Needed: a cover for the cable window in the side wall of a robot's turret, 300 a year. The harness leaves through it. Positions are (x, z) from the swivel axis and the floor; y is measured sideways from the axis.

- Window corners: (−140, 202), (38, 202), (38, 372), (−30, 346), (−140, 270), all rounded by 14 mm except the fourth, by 60 mm.
- Machined rim at y 106, with a rubber gasket 0.85 mm thick when squeezed.
- M4 threads at (−132, 196), (−50, 195.5), (30, 196), (44.5, 285), (36, 368.5), (−50, 339.5), (−142, 274).
- Harness at (10, 236), in a rubber grommet 35 mm across its groove, which is 2 mm wide.
- The lower arm's inner face swings past at y 114.
- No load but the gasket's; splashes and weld spatter outside.

Between rim and passing arm there are only 8 mm, so the cover is a flat sheet with no pressed rim or handle. In 2 mm steel its outer face lies at 106 + 0.85 + 2 = 108.85 mm. Button heads add 2.2 mm, which leaves about 3 mm to the arm. The same thickness suits the grommet.

DC01 stands weld spatter and is cut by laser in one pass. Bare, it would rust under the splashes, so the cover is painted after cutting, edges included. The outline follows the window 13 mm outside it, so the whole gasket is covered and the corners grow to 27 and 73 mm radius. Seven 4.5 mm holes match the threads, and the 35 mm hole takes the grommet.

The model, in build123d:

```python
"""Turret cover, drawn flat: X and Y are the brief's x and z. The outer face lies on Z = 0, and Z runs inward, against the brief's y."""

from typing import NamedTuple
from build123d import *

SHEET = 2
PITCH = {3: 0.5, 4: 0.7, 5: 0.8, 6: 1, 8: 1.25, 10: 1.5, 12: 1.75, 16: 2}
CLEAR = {3: 3.4, 4: 4.5, 5: 5.5, 6: 6.6, 8: 9, 10: 11}
HATCH = [(-140, 202, 14), (38, 202, 14), (38, 372, 14), (-30, 346, 60), (-140, 270, 14)]  # window in the far wall
HATCH_RIM, HATCH_FACE, TURRET_OUTLET = 13, 106, (10, 236)  # the harness leaves below where the arm comes in a crash
GROMMET_HOLE = 35


def way_of(way):
    return Vector(*[float(way[0] + "1") * (axis == way[1]) for axis in "XYZ"])


def facing(way, level, at=(0, 0)):
    """The plane that looks along way ("+X" to "-Z") at that level; at gives its origin in the two other axes."""
    origin = list(at)
    origin.insert("XYZ".index(way[1]), level)
    return Plane(tuple(origin), (0, 1, 0) if way[1] == "X" else (1, 0, 0), way_of(way))


def turned(corners, plane=Plane.XY):
    """A body of revolution about the plane's normal, from corners (radius, height)."""
    with BuildPart() as part:
        with BuildSketch(Plane(plane.origin, plane.x_dir, -plane.y_dir)):
            Polygon(*corners, align=None)
        revolve(axis=Axis(plane.origin, plane.z_dir))
    return part.part


def rounded_outline(corners):
    """A face through corners (u, v, radius)."""
    with BuildSketch() as outline:
        Polygon(*[c[:2] for c in corners], align=None)
        for u, v, radius in corners:
            if radius:
                fillet(outline.vertices().sort_by_distance((u, v))[0], radius)
    face = outline.sketch.face()
    return face if face.normal_at().Z > 0 else -face


def grown(face, amount):
    """The face with its outline moved outward."""
    wider = Face(face.outer_wire().offset_2d(amount))
    return wider if wider.normal_at().Z > 0 else -wider


class Holes(NamedTuple):
    """A pattern of holes in the face that looks along way. depth: of full thread or diameter; sink: a counterbore's diameter and depth."""
    way: str
    level: float
    points: list
    d: float
    depth: float
    kind: str = "drill"  # or "tap", "ream"
    through: bool = False
    sink: tuple = (0, 0)
    fine: float = 0  # pitch of a fine thread

    @property
    def pitch(self):
        return self.fine or PITCH[self.d]

    @property
    def core(self):
        return round((self.d - self.pitch) * 20) / 20 if self.kind == "tap" else self.d

    @property
    def drilled(self):
        return self.depth + (0 if self.through else 2.5 * self.pitch if self.kind == "tap" else 0)

    def places(self, above=0):
        """Where the screws' heads bear, that far above the face or the counterbore's floor."""
        return [facing(self.way, self.level, point).offset(above - self.sink[1]).location for point in self.points]

    def cutter(self):
        corners = [(0, 1), *([(self.sink[0] / 2, 1), (self.sink[0] / 2, -self.sink[1])] if self.sink[0] else [])]
        corners += [(self.d / 2, -self.sink[1] if self.sink[0] else 1), (self.d / 2, -self.depth - self.through)]
        if self.drilled > self.depth:
            corners += [(self.core / 2, -self.depth), (self.core / 2, -self.drilled)]
        shape = turned([*corners, (0, corners[-1][1])])
        return [facing(self.way, self.level, point).location * shape for point in self.points]

    def threads(self):
        return [{"male": False, "d": self.d, "pitch": self.pitch, "from": place.position, "to": place.position - way_of(self.way) * self.depth} for place in self.places()]


HATCH_HOLES = Holes("+Y", HATCH_FACE, [(-132, 196), (-50, 195.5), (30, 196), (44.5, 285), (36, 368.5), (-50, 339.5), (-142, 274)], 4, 6, "tap")
outline = grown(rounded_outline(HATCH), HATCH_RIM)
thickness = SHEET
holes = [(CLEAR[4], HATCH_HOLES.points), (GROMMET_HOLE, [TURRET_OUTLET])]
windows = ()

with BuildPart() as sheet:
    with BuildSketch():
        add(outline)
        for window in windows:
            add(window, mode=Mode.SUBTRACT)
        for d, points in holes:
            with Locations(*points):
                Circle(d / 2, mode=Mode.SUBTRACT)
    extrude(amount=thickness)

result = sheet.part
```
